A contest robot has an opening in its top plate, and we want to see the control board under it while keeping fingers and loose screws off most of it. Take the centre of the 30 mm mast as datum. The opening is 180 mm wide, centred, and runs from 27 to 149 mm behind the datum, where the plate ends. The plate has M3 threads 96 mm to each side, at 13 and 113 mm behind the datum.

A toggle switch stands 126 mm behind the datum and 72 mm to the right, and must stay outside the cover, with the opening left free around it and behind it. Its lever has a 4.4 mm cap and throws fore and aft. A plug lies 3.3 mm below the plate's top face, and a 10 N push in the middle must not reach it. Indoor use; one a year.

The cover has to be clear, survive knocks and stay off the plug. I choose polycarbonate, routed to its outline and then countersunk, since a flat sheet needs no tooling. A laser would char the edges.

Thickness comes from the 180 mm span. Taken as a beam 83 mm wide, the part of the sheet that lies over the opening less the 10 mm cut out at the toggle, with no help from the plate in front and a modulus of 2,350 MPa, a 3 mm sheet sags about 2.8 mm under 10 N, inside the 3.3 mm gap. By the same sum a 2 mm sheet would sag 9.3 mm and could touch.

The sheet is 202 x 114 mm, so it rests on 11 mm of plate at each side. Its front edge has a round cut-out of 16 mm radius that clears the mast by 1 mm. The rear edge stops 120 mm behind the datum, ahead of the toggle, and leaves the last 29 mm of the opening free. A straight edge would clear the toggle's cap by only 3.8 mm with the lever upright. Thrown forward by the usual 12 degrees or so, some 20 mm above its pivot, the lever moves over 4 mm and would strike the cover. So the rear edge has a cut-out of 16 mm radius too, centred on the toggle and 10 mm deep. It clears the cap by 13.8 mm with the lever upright and by over 9 mm with it thrown forward. Four M3 countersinks, 1.7 mm deep in the 3 mm sheet, keep the screw heads flush.

The part in FreeCAD (millimetres):

```python
"""Window. The origin lies 37 mm ahead of the mast's centre, on the plate's top face; x runs to the right as seen from the front, y to the rear, z up."""

import FreeCAD as App
import Part
from FreeCAD import Vector

SIDES = (1, -1)  # right, left, as seen from the robot's front
CLEAR = {2: 2.4, 2.5: 2.9, 3: 3.4, 4: 4.5, 5: 5.5}
SINK = 2.24
WINDOW_HALF, WINDOW_FRONT, WINDOW_REAR, WINDOW_T = 101, 43, 157, 3
WINDOW_SCREWS = [(s * 96, y) for y in (WINDOW_FRONT + 7, WINDOW_REAR - 7) for s in SIDES]
MAST_Y = 37
MAST_D = 30
MAIN_SWITCH, TOGGLE_ROOM = (72, 163), 16  # the lever throws fore and aft


def countersink(shape, d, places, head=SINK):
    down = Vector(0, 0, -1)
    sink = head * d / 2
    for p in places:
        shape = shape.cut(Part.makeCylinder(CLEAR[d] / 2, WINDOW_T, p, down))
        # 90 degree head: as deep as its radius
        shape = shape.cut(Part.makeCone(sink, 0, sink, p, down))
    return shape


def at_z(points, z):
    return [Vector(*p, z) for p in points]


window = Part.makeBox(2 * WINDOW_HALF, WINDOW_REAR - WINDOW_FRONT, WINDOW_T,
                      Vector(-WINDOW_HALF, WINDOW_FRONT, 0))
corners = [e for e in window.Edges if abs(e.Length - WINDOW_T) < 1e-6]
window = window.makeFillet(1, corners)
window = window.cut(Part.makeCylinder(MAST_D / 2 + 1, WINDOW_T, Vector(0, MAST_Y, 0)))
window = window.cut(Part.makeCylinder(TOGGLE_ROOM, WINDOW_T, Vector(*MAIN_SWITCH, 0)))
window = countersink(window, 3, at_z(WINDOW_SCREWS, WINDOW_T))

result = window
Part.show(result)
```
